- Job: a sliding latch that holds a plug-in module in its shelf. Datum: the case's underside (inward), the shelf's rim (behind it) and the centre line; mm.
- Shelf slot: 25 wide, 13 long, 4 deep, starting 3.5 behind the rim. The module slides in rearwards, over the slot's front lip.
- Guide plate: rear face 3.8 behind the rim. Windows for the springs; two notches for the latch's tabs, 6 wide, at ±31.5, open outward and reaching 12.3 inward. Two 4 mm shoulders, 2 long, on the centre line, 15 and 30 inward.
- Case notch: 26 wide. A ledge at its rear, 15.5 behind the rim, reaches 8 inward.
- Two 6 mm coil springs at ±12, 18 long when fitted, seated 32.5 inward; together they push outward with 5 N.
- Handle fingers push inward by 6.2, at ±31.5 across, 2.5 inward and 1.5 in front of the rim. Their contact climbs to 4.85 in front of it as they push. With the handle closed, they are the latch's outward stop.
- A fan frame begins 42.5 inward.
- Holds a 150 N pull on the latched module.
- 50,000 a year, indoors.

All the interfaces can be reached from one flat plate with bent ends, so I stamp it from 1.5 mm DC01 steel in a progressive die and zinc-plate it.

The nose is a channel, 24 mm wide, that stands 3 mm out. Its front is square, to hold behind the shelf's lip. Its rear is cut to a 25° ramp that starts 0.6 mm inside the case, so the lip always meets the slope first.

The channel's two legs run 11.2 mm back and end 0.3 mm before the ledge. Under load they bear on it over about 2 x 3 x 1.5 = 9 mm². The lip pushes 5 mm further out, so the stem's end tips against the guide plate with 24 N and the legs press with 174 N, or 19 MPa.

Two slots, 4.4 mm wide, run on the shoulders with 0.9 mm to spare at each end of the stroke. Tongues locate the springs, and two 5 mm tabs, bent forward, meet the handle's fingers. The stem stops 35 mm inward; fully lifted, it still clears the fan by 1.25 mm.

CAD program (FreeCAD, mm):

```python
"""Catch. x = 0 lies 62.5 inward of the case's underside and x runs outward; y = 0 is the centre line; z = 0 is the shelf's rim and z runs forward."""

from math import acos, asin, atan2, degrees, hypot, radians, sin, sqrt
import FreeCAD as App
import Part
from FreeCAD import Vector

WIDTH = 125
SHEET = 1
RECESS_Z = 8.5
RECESS_WALL = 2
PIVOT_X = 61.5
PIVOT_Z = 9
FINGER_L, FINGER_TIP, FINGER_ROOT, STOP_X = 7.5, 1.5, 1.65, 55
BRACKET_Z = -3.8
CATCH_T, CATCH_PLAY, NOSE_W, NOSE_OUT, NOSE_L, NOSE_D = 1.5, 0.2, 24, 3, 8, 11.2
RAMP_IN = 0.6
STEM_X, STEM_W, BAR_X, TAB_Y, TAB_W, TAB_END = 27.5, 14, 48, 31.5, 5, 5
GUIDES_X = (32.5, 47.5)
SHOULDER_D = 4
OVERRUN = 0.7
SPRING_Y = 12
TONGUE = (4, 3)
CATCH_Z = BRACKET_Z - CATCH_PLAY - CATCH_T
TAB_X = PIVOT_X - (FINGER_TIP + FINGER_ROOT) / 2
STOP_ARM = (PIVOT_X - STOP_X, PIVOT_Z - RECESS_Z + RECESS_WALL)
SWING = degrees(atan2(*STOP_ARM) + acos(FINGER_ROOT / hypot(*STOP_ARM)) + asin((FINGER_ROOT - FINGER_TIP) / FINGER_L)) - 90
STROKE = FINGER_L * sin(radians(SWING))
X, Y, Z = Vector(1, 0, 0), Vector(0, 1, 0), Vector(0, 0, 1)


def flange(middle, inward, up, length, leg, t=SHEET):
    """A square bend of inside radius t, with its root and its leg. middle lies on the outside corner."""
    along = inward.cross(up)
    start = middle - along * (length / 2)

    def at(x, y):
        return start + inward * x + up * y

    inner = 2 * t - t * sqrt(0.5)
    outer = 2 * t - 2 * t * sqrt(0.5)
    profile = Part.Wire([
        Part.makePolygon([at(2 * t, 0), at(3 * t, 0), at(3 * t, t), at(2 * t, t)]),
        Part.Arc(at(2 * t, t), at(inner, inner), at(t, 2 * t)).toShape(),
        Part.makePolygon([at(t, 2 * t), at(t, leg), at(0, leg), at(0, 2 * t)]),
        Part.Arc(at(0, 2 * t), at(outer, outer), at(2 * t, 0)).toShape(),
    ])
    return Part.Face(profile).extrude(along * length)


tip, top, bar_end = WIDTH / 2 + NOSE_OUT, CATCH_Z + CATCH_T, TAB_X - 3 * CATCH_T
bar_y, nose_y = TAB_Y + TAB_W / 2, NOSE_W / 2 - 2 * CATCH_T
half = [
    (STEM_X, STEM_W / 2),
    (BAR_X, STEM_W / 2),
    (BAR_X, bar_y),
    (bar_end, bar_y),
    (bar_end, nose_y),
    (tip, nose_y),
]
outline = half + [(x, -y) for x, y in reversed(half)]
points = [Vector(x, y, CATCH_Z) for x, y in outline + outline[:1]]
catch = Part.Face(Part.makePolygon(points)).extrude(Z * CATCH_T)

tongues = []
for y in (-SPRING_Y, SPRING_Y):
    tongue = Part.makeBox(2 * TONGUE[0], TONGUE[1], CATCH_T, Vector(BAR_X - TONGUE[0], y - TONGUE[1] / 2, CATCH_Z))
    upright = [e for e in tongue.Edges if abs(e.Vertexes[0].Z - e.Vertexes[1].Z) > CATCH_T / 2]
    tongues.append(tongue.makeFillet(1, upright))

slot_w = SHOULDER_D + 2 * CATCH_PLAY
slots = []
for x in GUIDES_X:
    r = slot_w / 2
    x1, x2 = x - OVERRUN, x + STROKE + OVERRUN
    a, b = Vector(x1, -r, CATCH_Z), Vector(x2, -r, CATCH_Z)
    c, d = Vector(x2, r, CATCH_Z), Vector(x1, r, CATCH_Z)
    slot = Part.Wire([
        Part.LineSegment(a, b).toShape(),
        Part.Arc(b, Vector(x2 + r, 0, CATCH_Z), c).toShape(),
        Part.LineSegment(c, d).toShape(),
        Part.Arc(d, Vector(x1 - r, 0, CATCH_Z), a).toShape(),
    ])
    slots.append(Part.Face(slot).extrude(Z * CATCH_T))

catch = catch.multiFuse(tongues)
for slot in slots:
    catch = catch.cut(slot)
for side in (-1, 1):
    catch = catch.fuse(flange(Vector(TAB_X, side * TAB_Y, CATCH_Z), X * -1, Z, TAB_W, TAB_END - CATCH_Z, CATCH_T))
    catch = catch.fuse(flange(Vector(tip - NOSE_L / 2, side * NOSE_W / 2, top), Y * -side, Z * -1, NOSE_L, NOSE_D, CATCH_T))

# the ramp that rides over the shelf's lip
corners = [(tip, top - 2 * CATCH_T - 0.5), (tip - NOSE_OUT - RAMP_IN, top - NOSE_D), (tip, top - NOSE_D)]
points = [Vector(x, -NOSE_W / 2, z) for x, z in corners + corners[:1]]
ramp = Part.Face(Part.makePolygon(points)).extrude(Y * NOSE_W)

result = catch.cut(ramp).removeSplitter()
Part.show(result)
```
